Our gripper's frame hangs from one horizontal plate. Gripper and workpiece weigh 40 kg and pull with 1.3 kN in an emergency stop. Every gram counts against the robot's payload.

From the plate's centre, in X and Y:
- Above: an adapter with a 125 mm spigot, 5 mm long, an 8 mm dowel at (0, 89), and holes for six M8 screws on a 178 mm circle, the first on X.
- Below: two upright walls, 15 mm thick and 256 long, centred at X = ±127.5. Each has M6 threads at Y = 0 and ±110, and 6 mm dowels at Y = ±85.
- Four posts, 25 mm across, at (±160, ±140), joined by M10 studs to 30 mm caps above.
- Below: a valve with M4 threads at (104, ±15).

It works in coolant mist. We make 300 grippers a year.

The adapter's screws come from above, so the plate has to hold their threads. That sets its thickness: 10 mm gives M8 a full 10 mm of aluminium. Strength asks for less. Half of 1.3 kN acts 38.5 mm from the nearest screw, and 650 × 38.5 / (264 × 10² / 6) = 6 MPa.

To save weight the body is only 274 by 264 mm, just past the walls, and an ear reaches out to each post. The ears end 16 mm from the post's centre, enough for the 30 mm cap.

The outline is laser cut from 6061-T6. The 125 H7 pilot is then milled and centres the jig for the holes. The adapter's dowel stands in a radial slot, so it only sets the angle. Each wall has one reamed hole and one slot, so small errors in pitch don't jam the dowels. Anodising protects it from the mist.

The model, in FreeCAD:

```python
"""Top plate."""

import math

import FreeCAD as App
import Part
from FreeCAD import Vector

LEAD_IN = 0.5
SLOT_PLAY = 1
CLEAR = {3: 3.4, 4: 4.5, 5: 5.5, 6: 6.6, 8: 9, 10: 11, 12: 13.5, 16: 17.5, 20: 22}


def polar(r, angle, about=(0, 0)):
    return (about[0] + r * math.cos(math.radians(angle)), about[1] + r * math.sin(math.radians(angle)))


def ring(d, count, first=0, about=(0, 0)):
    return [polar(d / 2, first + 360 * k / count, about) for k in range(count)]


def grid(w, h, about=(0, 0)):
    return [(about[0] + u, about[1] + v) for u in sorted({-w / 2, w / 2}) for v in sorted({-h / 2, h / 2})]


CENTRE = [(0, 0)]


def outline(points):
    """A flat face through (x, y); a third number rounds that corner."""
    corners = [Vector(x, y, 0) for x, y, r in points]
    arcs = []
    for i, (x, y, r) in enumerate(points):
        corner = corners[i]
        back = (corners[i - 1] - corner).normalize()
        ahead = (corners[(i + 1) % len(corners)] - corner).normalize()
        half = back.getAngle(ahead) / 2
        reach = r / math.tan(half)
        middle = (back + ahead).normalize() * (r / math.sin(half) - r)
        arcs.append(Part.Arc(corner + back * reach, corner + middle, corner + ahead * reach).toShape())
    edges = []
    for i, arc in enumerate(arcs):
        start = arcs[i - 1].valueAt(arcs[i - 1].LastParameter)
        end = arc.valueAt(arc.FirstParameter)
        edges += [Part.LineSegment(start, end).toShape(), arc]
    return Part.Face(Part.Wire(edges))


def oblong(w, h, r, about=(0, 0)):
    return outline([(about[0] + u * w / 2, about[1] + v * h / 2, r) for u, v in ((-1, -1), (1, -1), (1, 1), (-1, 1))])


def drilled(points, d):
    return [Part.makeCylinder(d / 2, TOP_T + 2, Vector(x, y, -1)) for x, y in points]


def slotted(points, d):
    """A dowel bears on its two flanks, and is free along Y."""
    slots = [oblong(d, d + 2 * SLOT_PLAY, (d - SLOT_PLAY) / 2, p) for p in points]
    return [slot.translated(Vector(0, 0, -1)).extrude(Vector(0, 0, TOP_T + 2)) for slot in slots]


ADAPTER_SCREWS = ring(178, 6)
ADAPTER_PILOT, ADAPTER_DOWEL = 125, ring(178, 1, 90)  # the pilot centres the adapter, and the dowel clocks it in a radial slot

TOP_T = 10
WALL_IN = 120
WALL_T = 15
POSTS = grid(320, 280)
VALVE_SCREWS = grid(0, 30, (104, 0))
WALL_SCREWS = grid(2 * WALL_IN + WALL_T, 220) + grid(2 * WALL_IN + WALL_T, 0)
WALL_DOWELS = grid(2 * WALL_IN + WALL_T, 170)  # of each wall's two, one stands in a hole of the plate and the other in a slot
FRAME_EDGE = [(x * u, y * v, r) for u, v in ((1, -1), (1, 1), (-1, 1), (-1, -1))
              for x, y, r in ((137, 112, 8), (176, 122, 12), (176, 156, 15), (138, 156, 12), (112, 132, 12))[:: u * v]]

plate = outline(FRAME_EDGE).extrude(Vector(0, 0, TOP_T))

# adapter pilot, with its lead-in
plate = plate.cut(drilled(CENTRE, ADAPTER_PILOT)[0])
rim = [e for e in plate.Edges if isinstance(e.Curve, Part.Circle)
       and abs(e.Curve.Radius - ADAPTER_PILOT / 2) < 1e-3 and abs(e.CenterOfMass.z - TOP_T) < 1e-3]
plate = plate.makeChamfer(LEAD_IN, rim)

holes = drilled(POSTS, CLEAR[10])
holes += slotted(ADAPTER_DOWEL, 8)
holes += slotted(WALL_DOWELS[1::2], 6)
holes += drilled(WALL_DOWELS[::2], 6)
holes += drilled(ADAPTER_SCREWS, 8)  # M8, at the thread's outer diameter
holes += drilled(WALL_SCREWS, CLEAR[6])
holes += drilled(VALVE_SCREWS, CLEAR[4])

result = plate.cut(holes)
Part.show(result)
```
